Design the 800 mm side wall of a folding crate. Datum: mid-length, ground level, inner face; y points outward.

- It turns 90° inward about z 45, y 6. Tray sockets at x 0, ±55, ±114, ±229, ±345 admit lugs 18.8 wide. Beside each, a 5.3 mm slot admits pins while the wall is flat, and opens into an 8.3 mm round seat. Spring fingers in the sockets at x ±114, ±229 and ±345 reach in to y 11.3, just above the axis: they must keep the flat wall in, and those at ±114 and ±229 must also hold it upright.
- Upright, it lands on a rim at z 64. Tray fins (x ±179 and ±279, 3 wide, to z 68) and posts (x ±383 to ±389, to z 70) need room.
- End walls swing up between the side walls and must stop at x ±396.5. Their noses (y -11.7 to -4.3, z 140.6-154.4 and 210.6-224.4) reach x ±400 and must stop this wall leaning out.
- Their bolts (x 382.8-386.3, z 180-202) reach y -1 and need a 64 N stop against inward motion.
- Loads: 1,000 N down; 370 N lift at a hand opening 90 wide.
- The pallet edge is at y 23.
- The box above stands on this wall's top edge, at z 230. Its foot reaches down to z 220 and out to y 0, and needs 2.5 mm of play.

Stacking sets the form: 1,000 N on a thin panel is a buckling problem, so depth matters more than skin. A 2.5 mm PP skin carries ribs out to 23 mm, the pallet edge. Upright ribs stand in line with the lugs (at x ±229 only near the top), and horizontal ribs form a beam along the top, which holds a hand hole about 107 x 26 mm.

It is injection moulded flat, with the ribs along the pull.

- **Hinge:** nine lugs with D-shaped pins, 5 mm thick across the flat, drop through the 5.3 mm slots and turn in their seats.
- **Ends:** a flange turned 15 mm inward stops the end wall. Its two windows take the noses, and bosses deepen them to 8.5 mm, so that the noses engage beyond their tapered tips. Slides form them.
- **Catch:** a hollow catch 6.5 high overlaps the bolt by 5.5 mm. Its 18° ramp lets the bolt ride over, and it sits on a tongue between two slots.
- **Bottom rib:** slots and corner boxes clear the fins and posts.

CAD program (CadQuery, mm):

```python
"""Long wall. X runs along the wall, Y is the height above the ground, and Z goes outward from the inner face."""

import cadquery as cq
import math

HALF_L, HALF_W, HEIGHT = 400, 300, 230  # Euro module: two cover a 1200 x 800 pallet
INNER_X, INNER_Y = 380, 277  # inner faces of the upright walls
CORNER_R, EDGE_R, HOLE_R, ROOT_R = 15, 1.2, 3.5, 0.6
TIP_Y = 291.5  # between the ribs, this wall's own end faces stop here at the round corners, in a blunt edge
SKIN, RIB, THIN, FRAME = 2.5, 2.2, 1.7, 3  # a rib is measured at its tip
DRAFT, PLAY = 0.6, 0.3
SLOPE = math.tan(math.radians(DRAFT))
PAST = -5  # halves and quarters are drawn past the middle, then split there and mirrored
FOOT = 10
FLOOR = 20
TALL_RIM = 64
MOUTH_LEAD = 2
FIN_X = (179, 279)
FIN_Z = 68
RIDGE_X = 390.5
SHORT_D, LONG_D = 19, HALF_W - INNER_Y  # depth of the walls over their ribs
LONG_AXIS = 6
LONG_Z = FLOOR + SHORT_D + LONG_AXIS
LONG_LUGS, LONG_LUG_R, LONG_PIN_R = (0, 55, 114, 229, 345), 6, 4
LUG, PIN_END, SOCKET = 9, 15, 18  # half widths
FLAT = 1
LONG_SNAPS = LONG_LUGS[2:]  # at these lugs a spring finger of the tray keeps the flat wall in
DETENTS = LONG_SNAPS[:2]  # and at these the finger also holds the wall upright
BARB, BARB_Z = 0.7, (0.2, 0.8, 3.5)  # reach over the lug, and heights of its ledge, land and lead-in
BEAM_Z, COLUMN_Z, END_RIB = (171, 201), 119, 381
STEP_Z, STEP = HEIGHT - FOOT, 2.5
FLANGE_X, FLANGE, FLANGE_Z, FLANGE_LOW = HALF_L - FRAME, 15, 80, 3
WINDOW_Y, WINDOW_Z, WINDOW_H, WINDOW_R = (265, 273), (140, 210), 15, 0.8
BOSS_X = RIDGE_X + 1  # a boss behind the flange deepens each window; folded, it lies outside the tray's end rim, which reaches RIDGE_X there
TONGUE_X, TONGUE_SLOTS, TONGUE_SLOT = (353, 390), (174, 195), 4
CATCH_X, CATCH_Z, CATCH = 360, (180.5, 193), 6.5
KEY_W, KEY_Z = 10.5, 77  # small open box in the bottom corner, which swings over the base's post
FIN_SLOT = 6  # width of the slots in the bottom rib, which swing over the fins
STUD_X, STUD_Z, STUD_D, STUD_H = (267, 308), 212, 6, 3
PAD_Z, PAD_D = 222, 4.2
CLIP_X, CLIP_W, CLIP_H, CARD = 42.5, 5, 4, 1  # label clips on all four walls, and the room behind them
STOP_X, TAB_W, TAB_H = 84, 12, 9  # the tab is shallow, or it would be a lump


def group(solids):
    """Several solids on one workplane, to be joined or cut together."""
    return cq.Workplane().newObject(solids)


def wedge(first, start, second, end):
    """A solid from one rectangle (x0, x1, y0, y1) at height start to another at height end."""
    (z0, (x0, x1, y0, y1)), (z1, (a0, a1, b0, b1)) = sorted(((start, first), (end, second)))
    solid = cq.Solid.makeWedge(y1 - y0, z1 - z0, x1 - x0, b0 - y0, a0 - x0, b1 - y0, a1 - x0)
    return solid.moved(cq.Location(cq.Plane.named("YZ", (x0, y0, z0))))


def inset(rect, by):
    x0, x1, y0, y1 = rect
    return x0 + by, x1 - by, y0 + by, y1 - by


def drafted(rects, start, end):
    """Rectangles extruded from height start to height end, narrowing by the draft."""
    return [wedge(rect, start, inset(rect, abs(end - start) * SLOPE), end) for rect in rects]


def cells(xs, ys):
    """The rectangles between ribs whose middles lie at xs and ys."""
    return [inset((*across, *up), RIB / 2) for across in zip(xs, xs[1:]) for up in zip(ys, ys[1:])]


def pockets(rects, top, floor, radius=ROOT_R):
    """Drafted pockets whose inside corners are all rounded."""
    return [cq.Workplane(obj=solid).edges("not(>Z)").fillet(radius).val() for solid in drafted(rects, top, floor)]


def rounded(rect, start, end, radius):
    """A drafted rectangle with round corners."""
    solid = drafted([rect], start, end)[0]
    return cq.Workplane(obj=solid).edges("not(<Z or >Z)").fillet(radius).val()


def make_lug(radius, pin, neck):
    """A cored hinge lug with a D-shaped pin at each side; the axis is X, and the wall begins at Y = neck."""
    pins, bodies = [], []
    for side in (-1, 1):
        pins += drafted([(-PIN_END, PIN_END, -FLAT, pin + 1)], 0, side * (pin + 1))
        bodies += drafted([(-LUG, LUG, -radius - 1, neck + 1)], 0, side * radius)
    outline = (
        cq.Workplane("YZ", origin=(-SOCKET, neck, 0))
        .slot2D(2 * neck + 2 * radius, 2 * radius)
        .extrude(2 * SOCKET)
    )
    core = drafted(cells([THIN - LUG, 0, LUG - THIN], [SKIN - radius, neck + 1]), radius, SKIN - radius)
    return (
        group(pins)
        .combine()
        .intersect(cq.Workplane("YZ").cylinder(2 * SOCKET, pin))
        .union(group(bodies))
        .intersect(outline)
        .cut(group(core))
    )


def lug_ledge(radius, reach):
    """A cut in a lug's tip, as far as Y = reach, which leaves a square ledge for the finger's barb."""
    return drafted(cells([THIN - LUG, LUG - THIN], [-radius - RIB, reach + RIB / 2]), radius, 0)


def clip_windows(middle, bottom):
    """Openings in the skin, through which the mould forms the backs of the label clips."""
    rects = [(x - CLIP_W / 2, x + CLIP_W / 2, bottom, bottom + CLIP_H) for x in (middle - CLIP_X, middle + CLIP_X)]
    return drafted(rects, 0, SKIN + CARD)


def label_holder(middle, bottom, depth):
    """A sloping tab, two clips, and two corner stops that sweep up the next upright ribs, over the rib whose top is at Y = bottom."""
    root, front = bottom - 1, SKIN + CARD + THIN
    tab = (middle - TAB_W / 2, middle + TAB_W / 2, root)
    parts = [wedge((*tab, bottom + TAB_H), SKIN, inset((*tab, bottom + 3), 0.1), SKIN + THIN)]
    for side in (-1, 1):
        clip, stop = middle + side * CLIP_X, middle + side * STOP_X
        parts += drafted([inset((clip - CLIP_W / 2, clip + CLIP_W / 2, root, bottom + CLIP_H), PLAY)], SKIN, front)
        ledge, foot, tip = ((*sorted((stop + side * start, stop + side * 31.5)), bottom + 4, bottom + 6) for start in (0, 20, 29))
        parts += drafted([(stop - 1, stop + 1, bottom + 4, bottom + 12), ledge], SKIN, front)
        parts.append(wedge(inset(foot, 0.1), front, inset(tip, PLAY), depth - 1))
    return parts


def mouth_lead(end, face):
    """The chamfer along a wall's top inner edge."""
    return wedge((PAST, end, HEIGHT - MOUTH_LEAD - 1, HEIGHT + 1), face - 1, (PAST, end, HEIGHT, HEIGHT + 1), face + MOUTH_LEAD)


def flange_windows():
    """They widen outward, toward the slide that forms them."""
    start, across = HALF_L + 5, [y - INNER_Y for y in WINDOW_Y]
    rects = [inset((z, z + WINDOW_H, *across), (BOSS_X - start) * SLOPE) for z in WINDOW_Z]
    sideways = cq.Location(cq.Plane.named("YZ"))
    return [rounded(rect, start, BOSS_X - 0.5, WINDOW_R).moved(sideways) for rect in rects]


def fin_slots():
    """In the long wall's bottom rib; a strip along its outer edge stays."""
    return drafted([(x - FIN_SLOT / 2, x + FIN_SLOT / 2, TALL_RIM - 1, FIN_Z + 0.5) for x in FIN_X], 0, LONG_D - SKIN)


_, hole, column, field, end_column = LONG_LUGS  # an upright rib stands in line with each lug
edge = FRAME - RIB / 2
low, high, end = TALL_RIM + edge, HEIGHT - edge, HALF_L - edge + 0.2
outline = (PAST, HALF_L, TALL_RIM, HEIGHT)

# Half of the panel, with its rounded corner, its flange and the bosses of its windows
wall = group(drafted([outline], LONG_AXIS, LONG_D)).faces(">Z").edges(">X").fillet(CORNER_R)
wall = wall.union(group(drafted([outline], LONG_AXIS, 0)))
for start, reach in ((FLANGE_Z, FLANGE), (TALL_RIM, FLANGE_LOW)):
    wall = wall.union(group(drafted([(FLANGE_X - 0.2, HALF_L, start, HEIGHT)], LONG_AXIS, -reach)))
wall = (
    wall.union(group(drafted([(BOSS_X, HALF_L - 1, z - SKIN, z + WINDOW_H + SKIN) for z in WINDOW_Z], 0, -FLANGE)))
    .cut(group(flange_windows()))
    .cut(group(drafted([(BOSS_X + 2, FLANGE_X - 1, z, z + WINDOW_H) for z in WINDOW_Z], SKIN, WINDOW_Y[1] - INNER_Y + SKIN)))
)

# Ribbed outside: top beam, middle and end columns, label field and hand hole
wall = wall.cut(group(pockets(
    cells([*LONG_LUGS, END_RIB, end], [BEAM_Z[1], high])
    + cells([*LONG_LUGS[1:], end], BEAM_Z)
    + cells([0, hole, column, end_column], [low, BEAM_Z[0]])
    + cells([end_column, END_RIB, end], [low, COLUMN_Z, BEAM_Z[0]]),
    LONG_D, SKIN,
)))
wall = wall.cut(group(drafted(cells([end - 3, HALF_L + 3], [low, COLUMN_Z, *BEAM_Z, high]), LONG_D, TIP_Y - INNER_Y)))
lintel = BEAM_Z[1] - 1  # the rib that the fingers lift is 1 thicker
wall = (
    wall.cut(group([rounded(*cells([-hole, hole], [BEAM_Z[0], lintel]), LONG_D, 0, HOLE_R)]))
    .union(group(label_holder(field, TALL_RIM + FRAME, LONG_D)))
    .cut(group(clip_windows(field, TALL_RIM + FRAME) + fin_slots()))
)

# Small box in the bottom corner, open below for the post
key = cells([END_RIB, END_RIB + KEY_W], [TALL_RIM - FRAME, KEY_Z])[0]
wall = (
    wall.union(group(drafted([(END_RIB, END_RIB + KEY_W + 1.2, low, KEY_Z + 1.2)], SKIN, LONG_D - SKIN)))
    .cut(group([wedge(key, LONG_AXIS, inset(key, -abs(level - LONG_AXIS) * SLOPE), level) for level in (0, LONG_D)]))
)

# Ejector pads on the ribs, and hollow studs for a name plate
pads = (
    cq.Workplane("XY", origin=(0, 0, SKIN))
    .pushPoints([
        *[(x, PAD_Z) for x in (*LONG_LUGS, END_RIB)],
        (end_column, COLUMN_Z),
        (END_RIB, BEAM_Z[0] - PAD_D),
        (END_RIB, BEAM_Z[1] + PAD_D),
    ])
    .circle(PAD_D / 2)
    .extrude(LONG_D - SKIN, taper=DRAFT)
)
studs = (
    cq.Workplane("XY", origin=(0, 0, SKIN))
    .pushPoints([(x, STUD_Z) for x in STUD_X])
    .circle(STUD_D / 2)
    .circle(STUD_D / 4)
    .extrude(STUD_H)
)
wall = wall.union(pads).union(studs)

# The skin steps out under the top edge, for the foot of the box above
wall = (
    wall.union(group(drafted([(PAST, END_RIB, STEP_Z - SKIN, HEIGHT - 1)], SKIN, SKIN + STEP)))
    .cut(group([*drafted([(PAST, END_RIB - 1, STEP_Z, HEIGHT + 1)], 0, STEP), mouth_lead(END_RIB - 2, STEP)]))
)

# A tongue between two slots carries the hollow, ramped catch for the bolt
face = INNER_X + SKIN + 0.1
wall = (
    wall.cut(group(drafted([(*TONGUE_X, z, z + TONGUE_SLOT) for z in TONGUE_SLOTS], SKIN, 0)))
    .union(group([wedge((CATCH_X, face, *CATCH_Z), 0, inset((face - SKIN, face, *CATCH_Z), 0.1), -CATCH)]))
    .cut(group([wedge(inset((CATCH_X, face, *CATCH_Z), SKIN), SKIN, inset((face - CATCH, face, *CATCH_Z), SKIN + 0.1), FRAME - CATCH)]))
)

# Hinge lugs; a finger's barb lies over a ledge when the wall is flat, and a detent's in a ramped notch when it is upright
lug = make_lug(LONG_LUG_R, LONG_PIN_R, TALL_RIM - LONG_Z)
for x in LONG_LUGS:
    wall = wall.union(lug.translate((x, LONG_Z, LONG_AXIS)))
clear = LONG_LUG_R - BARB - 0.2
notch = wedge((-RIB, RIB, -0.6, BARB_Z[2] + 1), LONG_LUG_R, (-RIB, RIB, 0.35, BARB_Z[2]), clear)
for x in LONG_SNAPS:
    cuts = [*lug_ledge(LONG_LUG_R, -clear), notch] if x in DETENTS else lug_ledge(LONG_LUG_R, BARB_Z[2])
    wall = wall.cut(group(cuts).translate((x, LONG_Z, LONG_AXIS)))

wall = wall.cut(cq.Workplane("YZ").rect(2 * HALF_L, 2 * HALF_L).extrude(-HALF_L))
wall = wall.mirror("YZ", union=True)
hand_hole = cq.selectors.BoxSelector((-hole, BEAM_Z[0], -0.1), (hole, lintel, 0.1), boundingbox=True)
wall = wall.edges(hand_hole).fillet(EDGE_R)

result = wall
```
